- Covers the cable tray that turns with a robot's first axis. 300 a year.
- Datum: turning axis, on the tray's flat rim; x forward, y left, z up.
- Rim behind x 13: radius 211.3 from the rear round to the right, cut off on the left at y 94.3; beyond that, radius 158.3.
- M4 threads in the rim, as radius and bearing: 205 at 157°, 194°, 231° and 268°; 92 at 190° and 262°; 151 at 92° and 125°.
- At x 14 a face rises from the rim between y −206 and −88, leaning 30° forward. It has an M4 thread at y −154, 13 mm up the slope. Measured up the slope, the face is 22 mm high at y −206 and rises evenly to 58 mm at y −88.
- A motor 110 mm square stands on the axis in a 172 mm round well. It is already in place when the lid is fitted.
- A rubber cable seal in the left wall stands 3 mm proud and must be pressed down.
- Spatter, dust and splashes from above.

The rim ends just ahead of the turning axis, so the lid can't close round the motor. I make it a C. Its 164 mm hole runs out through the straight front edge, and the lid slides in from behind past the 110 mm motor.

It is 2 mm DC01 steel, laser-cut, which stands up to spatter and presses the cable seal down. Its flat part follows the rim, so no edge sticks out there to catch a sleeve. Eight 4.5 mm holes take the rim's screws.

The leaning face would leave a gap at the front, so a tab 114 mm wide is folded up by 60° to lie flat on it, and a ninth screw holds it. Notches at both ends of the bend keep the sheet from tearing. One bend is all the brake work there is.

The tab ends 21.6 mm up the slope, because the face is only 22 mm high at the tab's right end. A tab 5 mm taller would stand 4.6 mm clear there, with a sharp corner that can catch a sleeve. I also round that corner to 5 mm.

CAD program (CadQuery, mm):

```python
"""Tray lid."""

import math
import cadquery as cq

CLEAR = {3: 3.4, 4: 4.5, 5: 5.5, 6: 6.6, 8: 9, 10: 11, 14: 15.5, 16: 18}
SHEET, BEND_RADIUS = 2, 2  # steel covers


def polar(radius, angle):
    return radius * math.cos(math.radians(angle)), radius * math.sin(math.radians(angle))


FOOT = 350
BAND = 318
TRAY_RADIUS = 212
TRAY_END = 95
WELL = 172
LID_HOLE, LID_TAB, TAB_CORNER, TAB_SCREW = 164, 21, 5, (-154, 13)  # the tab stays below the top of the leaning face, which is lowest at the rounded corner
CHEEK_NEAR = -88
CHEEK_SLOPE = 30
CHEEK_REAR = 14
SPOUT_SIDE = -206
LID_SCREWS = (*(polar(TRAY_RADIUS - 7, a) for a in (157, 194, 231, 268)), *(polar(WELL / 2 + 6, a) for a in (190, 262)), polar(BAND / 2 - 8, 125), polar(BAND / 2 - 8, 92))


def tray_outline(inset=0):
    """The rim from above: the smaller circle, with the larger one round its rear and right."""
    beyond = cq.Workplane("XY").box(2 * FOOT, FOOT, SHEET, centered=(True, False, False)).translate((0, TRAY_END - inset, 0))
    return (
        cq.Workplane("XY")
        .circle(TRAY_RADIUS - inset)
        .extrude(SHEET)
        .cut(beyond)
        .union(cq.Workplane("XY").circle(BAND / 2 - inset).extrude(SHEET))
        .edges("|Z")
        .filter(lambda e: abs(e.Center().y - TRAY_END + inset) < 0.01 and e.Center().x < -WELL / 2)
        .fillet(5)
    )


TAB_BEND = CHEEK_REAR - (BEND_RADIUS + SHEET) * math.tan(math.radians(45 - CHEEK_SLOPE / 2))  # x at which the lid's tab starts to rise
TAB_FROM, TAB_TO = SPOUT_SIDE, CHEEK_NEAR - 4

# The flat part of the tray's lid
lid = (
    tray_outline(0.7)
    .cut(cq.Workplane("XY").box(FOOT, 2 * FOOT, SHEET, centered=(False, True, False)).translate((TAB_BEND, 0, 0)))
    .cut(cq.Workplane("XY").circle(LID_HOLE / 2).extrude(SHEET))
)
for y, length in ((TAB_FROM - 5, 10), (TAB_TO + 7, 14)):  # bend reliefs
    lid = lid.cut(cq.Workplane("XY").center(TAB_BEND, y).rect(6, length).extrude(SHEET))

# The bent tab
corner = CHEEK_REAR - SHEET / 2 * math.tan(math.radians(45 - CHEEK_SLOPE / 2))
inner = 2 * corner - CHEEK_REAR
x, z = polar(LID_TAB, 90 - CHEEK_SLOPE)
end_x, end_z = corner + x, SHEET / 2 + z
dx, dz = polar(SHEET / 2, -CHEEK_SLOPE)
middle = (TAB_FROM + TAB_TO) / 2
tab = (
    cq.Workplane("XZ", origin=(0, TAB_TO, 0))
    .polyline([
        (TAB_BEND - 4, 0),
        (CHEEK_REAR, 0),
        (end_x + dx, end_z + dz),
        (end_x - dx, end_z - dz),
        (inner, SHEET),
        (TAB_BEND - 4, SHEET),
    ])
    .close()
    .extrude(TAB_TO - TAB_FROM)
)
tab = tab.edges(cq.selectors.NearestToPointSelector((CHEEK_REAR, middle, 0))).fillet(BEND_RADIUS + SHEET)
tab = tab.edges(cq.selectors.NearestToPointSelector((inner, middle, SHEET))).fillet(BEND_RADIUS)
tab = tab.edges(cq.selectors.NearestToPointSelector((end_x, TAB_FROM, end_z))).fillet(TAB_CORNER)  # the tab's upper right corner

lid = lid.union(tab)

# Screw holes
lid = lid.cut(cq.Workplane("XY", origin=(0, 0, -1)).pushPoints(LID_SCREWS).circle(CLEAR[4] / 2).extrude(SHEET + 2))
slope = math.radians(CHEEK_SLOPE)
leaning_face = cq.Plane(origin=(CHEEK_REAR, 0, 0), xDir=(0, 1, 0), normal=(math.cos(slope), 0, -math.sin(slope)))  # y points up it
lid = lid.cut(
    cq.Workplane(leaning_face)
    .workplane(offset=-SHEET - 1)
    .moveTo(*TAB_SCREW)
    .circle(CLEAR[4] / 2)
    .extrude(SHEET + 2)
)

result = lid
```
